Design the shell that carries the first phalanx of the right index finger in a powered hand exoskeleton. Take the finger's middle joint as datum, on the finger's centre plane. The knuckle hinge lies 38 mm toward the elbow and 17.5 mm up: a 4 mm pin through a link 18.6 mm wide, with an idler outside from 13.3 mm on the thumb's side and a rope pulley with a 7 mm hub on the other. A 3 mm stop pin, 24 mm long, crosses 7 mm from that axis, 5.7 mm ahead of it and 4 mm below. At the datum a 5 mm stub pin with an M2.5 thread in its end stands out from 12.5 mm on the thumb's side. On it the next shell turns from straight to 90°, and it stops on this one both ways: straight, with the rear end of its roof, which then stands over the datum, 9.9 to 11.2 mm up; bent, with a 2.8 mm peg, whose middle then lies 8.6 mm toward the elbow and 9.5 mm down, and which reaches in to 8.5 mm on the thumb's side. The finger is up to 17 mm thick, and beside the middle joint the neighbouring finger leaves 14 mm from the centre plane. The knuckle sees 1.12 N m and the middle joint 0.56 N m. It touches sweaty skin. Ten a year.

A rigid fork has to meet a one-sided hinge around a finger, with little room on one side. I mill it from grade 2 titanium, which needs no coating against sweat.

The fork's ears stand 19 mm apart and are 2.8 mm thick. The stop pin reaches 2.5 mm into each, so 1,120 / 7 = 160 N presses on 2 × 2.5 × 3 mm², about 11 MPa. The pulley's hub is pressed into one ear.

The finger's channel is 19.6 mm wide. A 1.4 mm heel reaches under the finger from the thumb's side only, and the other flank stops above it, so the finger goes in from the side. With a 1 mm liner, 19.4 mm of height remain. The outside lies 12.3 mm from the centre plane and is waisted further in.

At the middle joint, a boss takes the stub pin in a seat 0.8 mm deep. A countersunk screw from inside the channel draws it tight and leaves nothing against the finger. The roof's front end stops the joint when it is straight, with 560 / 10.5 = 53 N, and the heel's front face stops it at 90°, with 560 / 9.5 = 59 N. The flanks' outer rims are rounded by 2 mm along the top and the rear, but the waist cuts that rounding away beside the neighbouring finger, and milling leaves the flanks' front rims, the far flank's lower edge, the heel's end and outer edges and the channel's ends sharp. All of these can touch skin, so after milling they are rounded by hand to 0.5 mm, with file and abrasive cloth, and checked with a radius gauge. At ten a year I make this a note on the drawing, and the model keeps these edges square. The stops keep enough face: 1.1 of 1.3 mm in height at the roof's front end, and 1.1 of 1.8 mm along the peg at the heel.

The model, in FreeCAD:

```python
"""Proximal shell."""

import math
import FreeCAD as App
import Part
from FreeCAD import Vector

X, Y, Z = Vector(1, 0, 0), Vector(0, 1, 0), Vector(0, 0, 1)
FAR = 120
CLEAR = {1.6: 1.8, 2: 2.2, 2.5: 2.7, 3: 3.4, 4: 4.5}
SUNK_HEAD = {2: (4.5, 1.24, 1.3), 2.5: (5.6, 1.55, 1.5), 3: (6.7, 1.85, 2)}  # ISO 10642: diameter, height and key
BOND = 0.02
LEAD_IN = 0.3


def turned(u, v, angle):
    """The point (u, v), turned anticlockwise about the origin."""
    c, s = math.cos(math.radians(angle)), math.sin(math.radians(angle))
    return u * c - v * s, u * s + v * c


PROX_L = 38
PROX_RISE = 17.5
PIN_D = 4
FIXED_HUB_D = 7
SHELL_Y, WALL_Y, EAR_Y, SEAT_Y, SEAT_BOSS_D = 12.3, 9.8, 9.5, 13.3, 5.5
HINGE_Y, HINGE_BOSS_D = 12.5, 7  # face of the one-sided hinges
BUSH_5 = (5, 7, 5)  # bore, outside and length
STOP_PIN = (3, 24)
STOP_PIN_R = 7
STOP_PIN_ANGLE = 215
EDGE_R, SHELL_TOP, PROX_CROWN, HEEL_Z, HEEL_T = 2, 11.2, 9.6, 12.2, 1.4  # a finger of 19.4 mm passes under the liner
PROX_SIDE = [(0, SHELL_TOP, 0), (-2.2, 8.6, -2.2), (0, 0, 6), (7.5, -8.5, -2.5), (10, -HEEL_Z, 0), (16.5, -HEEL_Z, 0), (30, -3, -13.5), (PROX_L, PROX_RISE, 6), (6, SHELL_TOP + 30, -30)]
PROX_CHANNEL = [(-WALL_Y, HEEL_T - HEEL_Z, 6.5), (2, HEEL_T - HEEL_Z), (2, -14), (15, -14), (15, 5.5), (WALL_Y, 5.5), (WALL_Y, PROX_CROWN, 4), (-WALL_Y, PROX_CROWN, 6)]
PROX_HEEL = [(-15, -14), (-3, -14), (-3, -HEEL_Z), (-SHELL_Y, -HEEL_Z, 8), (-SHELL_Y, -3), (-15, -3)]
PROX_FORK_X, PROX_FORK_R, WAIST_AT, WAIST_R = 24.5, 8.5, (14, 10.9), 60
STOP_PIN_X, STOP_PIN_Z = turned(STOP_PIN_R, 0, STOP_PIN_ANGLE)
MIDDLE_PIN_SEAT = 0.8


def bore(at, along, d, depth, sink=0, tip=0):
    """A hole's solid, with a 45 degree mouth of diameter sink and a conical tip."""
    tool = Part.makeCylinder(d / 2, depth, at, along)
    if sink:
        tool = tool.fuse(Part.makeCone(sink / 2, d / 2, (sink - d) / 2, at, along))
    if tip:
        tool = tool.fuse(Part.makeCone(d / 2, 0, tip, at + along * depth, along))
    return tool


def ear_window(x, y, z, radius, along, angle):
    (u, v), (du, dv) = turned(radius, along, angle), turned(-1, 0, angle)
    return bore(Vector(x + u, y, z + v), Vector(du, 0, dv), 1.4, 1, tip=0.3 * 1.4)


def belt(circles):
    """The face inside a belt that runs anticlockwise round the circles."""
    runs, edges = [], []
    following = circles[1:] + circles[:1]
    for (x0, y0, r0), (x1, y1, r1) in zip(circles, following):
        angle = math.atan2(y1 - y0, x1 - x0) - math.asin((r1 - r0) / math.hypot(x1 - x0, y1 - y0))
        out = Vector(math.sin(angle), -math.cos(angle), 0)
        runs.append((Vector(x0, y0, 0) + out * r0, Vector(x1, y1, 0) + out * r1, angle))
    for (start, stop, angle), (onward, _, next_angle), (x, y, r) in zip(runs, runs[1:] + runs[:1], following):
        if (stop - start).Length > 1e-5:
            edges.append(Part.LineSegment(start, stop).toShape())
        if (onward - stop).Length > 1e-5:
            sign = math.copysign(1, r)
            half = angle + sign * ((sign * (next_angle - angle)) % (2 * math.pi)) / 2
            middle = Vector(x, y, 0) + Vector(math.sin(half), -math.cos(half), 0) * r
            edges.append(Part.Arc(stop, middle, onward).toShape())
    return Part.Face(Part.Wire(edges))


def outline(corners):
    """The face inside a polygon with rounded corners."""
    circles = []
    for before, corner, after in zip(corners[-1:] + corners[:-1], corners, corners[1:] + corners[:1]):
        a = Vector(corner[0] - before[0], corner[1] - before[1], 0).normalize()
        b = Vector(after[0] - corner[0], after[1] - corner[1], 0).normalize()
        angle = math.atan2(a.cross(b).z, a.dot(b))
        r = math.copysign(corner[2], angle) if len(corner) > 2 else 0
        centre = Vector(corner[0], corner[1], 0) - a * (r * math.tan(angle / 2)) + Z.cross(a) * r
        circles.append((centre.x, centre.y, r))
    return belt(circles)


def rectangle(us, vs, r=0):
    return outline([(us[0], vs[0], r), (us[1], vs[0], r), (us[1], vs[1], r), (us[0], vs[1], r)])


def side(face, y):
    """The face, stood up in the XZ plane at y."""
    face.Placement = App.Placement(Vector(0, y, 0), App.Rotation(X, 90))
    return face


def across(face, x):
    """The face, stood up in the YZ plane at x."""
    face.Placement = App.Placement(Vector(x, 0, 0), App.Rotation(Vector(1, 1, 1), 120))
    return face


def prox_rim(point):
    """Whether the flank's edge around this point is rounded."""
    return point.x > PROX_SIDE[5][0] - 0.1 or point.z > SHELL_TOP - 0.1


holes = [bore(Vector(PROX_L + STOP_PIN_X, SHELL_Y, PROX_RISE + STOP_PIN_Z), -Y, STOP_PIN[0] + BOND, 2 * SHELL_Y),
         bore(Vector(PROX_L, -SEAT_Y, PROX_RISE), Y, PIN_D, SEAT_Y - EAR_Y, PIN_D + 2 * LEAD_IN),
         bore(Vector(PROX_L, SHELL_Y, PROX_RISE), -Y, FIXED_HUB_D, SHELL_Y - EAR_Y, FIXED_HUB_D + 2 * LEAD_IN),
         bore(Vector(0, -HINGE_Y, 0), Y, BUSH_5[0], MIDDLE_PIN_SEAT),
         bore(Vector(0, -WALL_Y, 0), -Y, CLEAR[2.5], HINGE_Y - WALL_Y, SUNK_HEAD[2.5][0]),
         ear_window(PROX_L, -10.6, PROX_RISE, 6, 0, 125)]

shell = side(belt(PROX_SIDE), SHELL_Y).extrude(Y * (-2 * SHELL_Y))
rim = [e for e in shell.Edges if abs(abs(e.CenterOfMass.y) - SHELL_Y) < 1e-4 and prox_rim(e.CenterOfMass)]
shell = shell.makeFillet(EDGE_R, rim)
shell = shell.cut(across(outline(PROX_CHANNEL), -FAR / 2).extrude(X * FAR))
shell = shell.cut(across(outline(PROX_HEEL), -FAR / 2).extrude(X * FAR))
shell = shell.cut(rectangle((PROX_FORK_X, FAR), (-EAR_Y, EAR_Y), PROX_FORK_R).extrude(Z * FAR))
shell = shell.cut(Part.makeCylinder(WAIST_R, FAR, Vector(WAIST_AT[0], WAIST_AT[1] + WAIST_R, 0)))
shell = shell.fuse(Part.makeCylinder(SEAT_BOSS_D / 2, SEAT_Y - SHELL_Y, Vector(PROX_L, -SHELL_Y, PROX_RISE), -Y))
shell = shell.fuse(Part.makeCylinder(HINGE_BOSS_D / 2, HINGE_Y - SHELL_Y, Vector(0, -SHELL_Y, 0), -Y))
shell = shell.removeSplitter()
for hole in holes:
    shell = shell.cut(hole)

# The edges that milling leaves sharp against skin are drawn square; the drawing's note has them rounded by hand to 0.5 mm.
result = shell.removeSplitter()
Part.show(result)
```
